- The last turning piece of a welding robot: tools bolt to it, and a 40 mm torch hose runs through it.
- Datum: the wrist centre, measured forward along the tool's axis.
- 100: the tool's seat. Tools need a 63 mm pilot, eight M4 on a 56.5 mm circle, and a 4 H7 pin hole at 22.5°.
- 85 to 91: lip seal for a 63 mm shaft. 25 to 29: lip seal for 54 mm.
- 44.5 to 52.5: crossed roller bearing, 70 × 86 × 8, clamped from the front by a nut M68 × 1 that ends at 61.
- Drive: a mitre gear at right angles, 38 teeth, module 2, both cones meeting at the datum.
- Housing bore round the gear: 81 mm, from 29 to 44.5.
- Peaks: 30 N m of drive, 55 N m of bending.
- Oil inside, spatter outside; 1,500 a year.

Gear, spindle and tool seat are one piece, since a joint between them would take room from the hose. The bore is 50 mm. That leaves 6.5 mm of wall at the 63 mm pilot, just enough for M4 threads with 1.25 mm on either side.

The mitre teeth decide the material. At 30 N m they carry about 830 N on a face 5.3 mm wide, roughly 200 MPa at the root, so I use 16MnCr5, case-hardened. Both seal tracks are hardened too, since a lip with grit under it cuts a groove in soft steel. The M68 thread lies between them and has to be masked so that it stays tough. So do the eight M4 threads, whose 1.25 mm walls would otherwise harden from both sides and could crack under the tool's screws. The pin hole is masked with them, and reamed to 4 H7 after hardening.

Apart from a run-out groove behind the thread, the diameters only step down from the gear forward: 78.8 mm at the teeth, 75 mm for the bearing's shoulder, 70, 68 and 63. So bearing and nut slide on from the front. Bending hardly matters, at about 4 MPa.

It is turned from tube, the teeth are milled, and after hardening the seats are ground and the gear is lapped with its mate.

CAD program (FreeCAD, mm):

```python
"""Tool flange."""

import math
import FreeCAD as App
import Part
from FreeCAD import Vector

HAND = 100  # wrist centre to flange
LEAD_IN = 0.5
PLAY = 0.04  # off the diameter of a spigot
PITCH = {3: 0.5, 4: 0.7, 5: 0.8, 6: 1, 8: 1.25, 10: 1.5, 12: 1.75, 16: 2, 20: 1.5}
UP, DOWN = Vector(0, 0, 1), Vector(0, 0, -1)


def polar(r, angle):
    return r * math.cos(math.radians(angle)), r * math.sin(math.radians(angle))


def circle_of(d, angles):
    return [polar(d / 2, angle) for angle in angles]


def even(count, first=0):
    return [first + 360 * k / count for k in range(count)]


BEVEL_MODULE, BEVEL_TEETH = 2, 38
OUTPUT_BACKLASH = 0.015  # off each mitre tooth; shims behind the mating gear set it, and run-out moves it by 0.006 each way
J6_BEARING = (70, 86, 8)
J6_SEAL = (63, 75, 6)
J6_REAR_SEAL = (54, 61, 4)


def steps(*rows):
    """Corners (diameter, z) from rows of (diameter, from, to)."""
    return [corner for d, start, end in rows for corner in ((d, start), (d, end))]


def broken(profile, edge=LEAD_IN):
    """A turned outline (diameter, z), up the outside and down the bore, as points on the XZ plane with its square outside corners chamfered."""
    points, out = [Vector(d / 2, 0, z) for d, z in profile], []
    for before, here, after in zip(points[-1:] + points[:-1], points, points[1:] + points[:1]):
        a, b = here - before, after - here
        size = min(edge, a.Length / 3, b.Length / 3)
        if a.cross(b).y < 0 and abs(a.dot(b)) < 1e-6:
            out += [here - a * (size / a.Length), here + b * (size / b.Length)]
        else:
            out.append(here)
    return out


def turned(profile, edge=LEAD_IN):
    points = broken(profile, edge)
    return Part.Face(Part.makePolygon(points + points[:1])).revolve(Vector(0, 0, 0), UP, 360)


def tap(d, point, start, depth):
    top = Vector(*point, start)
    thread = Part.makeCylinder(d / 2, depth, top, DOWN)
    return thread.fuse(Part.makeCylinder((d - PITCH[d]) / 2, depth + 2 * PITCH[d], top, DOWN))


def ream(d, point, start, depth):
    top = Vector(*point, start)
    drill = d - 0.2
    hole = Part.makeCylinder(d / 2, depth, top, DOWN)
    return hole.multiFuse([
        Part.makeCylinder(drill / 2, depth + 0.6, top, DOWN),
        Part.makeCone(drill / 2, 0, 0.18 * drill, top + DOWN * (depth + 0.6), DOWN),
    ])


PASSAGE = 50
TILT_FRONT = -54


def half_tooth(module, teeth, r, backlash):
    """Half the angle of a 20 degree involute tooth at a radius."""
    pitch_r, involute = module * teeth / 2, lambda angle: math.tan(angle) - angle
    pressure = math.radians(20)
    return math.degrees((math.pi * module / 4 - backlash / 2) / pitch_r + involute(pressure) - involute(math.acos(min(1, pitch_r * math.cos(pressure) / r))))


BEVEL_CONE = BEVEL_MODULE * BEVEL_TEETH / math.sqrt(2)
BEVEL_TOE, BEVEL_BACK = 33, 43.7
BEVEL_OD, BEVEL_CROWN = (BEVEL_CONE + BEVEL_MODULE) * math.sqrt(2), (BEVEL_CONE - BEVEL_MODULE) / math.sqrt(2)
BEVEL_BLANK = [(BEVEL_OD * BEVEL_TOE / BEVEL_CROWN, BEVEL_TOE), (BEVEL_OD, BEVEL_CROWN), (BEVEL_OD, BEVEL_BACK)]
J6_BEARING_U = -TILT_FRONT - J6_BEARING[2] - 1.5
J6_NUT_U, J6_THREAD_U, J6_NUT_END, J6_THREAD = J6_BEARING_U + J6_BEARING[2], 55.3, 61, 68  # M68 x 1
*TOOL_SCREWS, TOOL_DOWEL = circle_of(56.5, [*even(8), 22.5])  # hollow tool flange: pilot 63 f7, 8 x M4 and a pin hole 4 H7
TOOL_FLANGE = (steps((J6_REAR_SEAL[0], 24, BEVEL_TOE)) + BEVEL_BLANK
               + steps((75, BEVEL_BACK, J6_BEARING_U), (J6_BEARING[0], J6_BEARING_U, J6_NUT_U - 0.2), (66.5, J6_NUT_U - 0.2, J6_THREAD_U), (J6_THREAD, J6_THREAD_U, J6_NUT_END),
                       (J6_SEAL[0] - PLAY, J6_NUT_END, HAND), (PASSAGE, HAND, 24)))


def bevel_flank(side, heights=(-1.25, 0, 1.2)):
    """Points on one flank of the gap that lies toward +x, on the back cone; heights in modules from the pitch cone."""
    teeth, points = BEVEL_TEETH * math.sqrt(2), []
    for height in heights:
        r = BEVEL_CONE + height * BEVEL_MODULE
        up, across = polar(r, side * (180 / teeth - half_tooth(BEVEL_MODULE, teeth, r, OUTPUT_BACKLASH)))
        points.append(Vector(up / math.sqrt(2), across, (2 * BEVEL_CONE - up) / math.sqrt(2)))
    return points


first_gap = 0

ends = []
for size in (0.78, 1.12):
    left, right = ([p * size for p in bevel_flank(side)] for side in (1, -1))
    ends.append(Part.Wire([
        Part.Arc(*left).toShape(),
        Part.LineSegment(left[2], right[2]).toShape(),
        Part.Arc(*right[::-1]).toShape(),
        Part.LineSegment(right[0], left[0]).toShape(),
    ]))
gap = Part.makeLoft(ends, True, True)

gear = turned(TOOL_FLANGE).rotated(Vector(0, 0, 0), UP, first_gap + 180 / BEVEL_TEETH)
holes = [tap(4, point, HAND, 9) for point in TOOL_SCREWS] + [ream(4, TOOL_DOWEL, HAND, 6)]
gear = gear.cut(holes)
gear = gear.cut([gap.rotated(Vector(0, 0, 0), UP, angle) for angle in even(BEVEL_TEETH, first_gap)])

result = gear.removeSplitter()
Part.show(result)
```
